On a pass box, the keeper that holds a door's latch bolt is screwed to a hollow post of 1.2 mm sheet, whose inside is hard to reach once the cabinet is welded (a hand gets there from the chamber, with grille and prefilter taken out), so the four M4 screws need a lasting hold behind the skin. They form a rectangle 14 mm wide and 42 high, reach 8 behind the post's face, and are taken out whenever the keeper is shimmed; the post's wall beside the door stands 14.3 beyond the nearer pair. The latched door pulls the keeper away from the post with 49 N, rooms run from 5 to 40 °C, and two per box make 600 a year.

The post's skin would give an M4 screw 1.2 / 0.7 = 1.7 turns, too few for screws that come out at each adjustment. A 4 mm plate gives 4 / 0.7 = 5.7 turns. The screws reach 8 behind the face, past skin and plate together at 5.2, so the full thread is used even when a shim is added.

The plate is laser-cut from stainless 304, like the post it is welded to, then drilled and tapped. Loose nuts are ruled out, as grille and prefilter would have to come out at each adjustment for a hand to hold them.

It measures 34 x 62, which is 10 mm beyond the screws' centres on every side. That leaves 4.3 to the wall beside the door and spreads the keeper's pull over more of the thin skin. The corners are rounded by 3.

CAD program (build123d, mm):

```python
"""Keeper backing. x runs from the door's free edge across the post, y up from the middle of the screws, z out to the room from the back of the post's skin, 1.2 behind its face."""

from build123d import *

BAR = 4
LATCH_SCREW_Y = 21
KEEPER_SCREWS = [(x, y) for x in (19, 33) for y in (-LATCH_SCREW_Y, LATCH_SCREW_Y)]


def tapped_plate(screws, x, width, height):
    # Tapped M4, welded behind a skin
    with BuildPart() as part:
        with BuildSketch(), Locations((x, 0)):
            RectangleRounded(width, height, 3)
        extrude(amount=-BAR)
        with Locations(screws):
            Hole(4 / 2)
    return part.part


screws = KEEPER_SCREWS
margin = 10

xs, ys = zip(*screws)

result = tapped_plate(screws, (min(xs) + max(xs)) / 2, max(xs) - min(xs) + 2 * margin, max(ys) - min(ys) + 2 * margin)
```
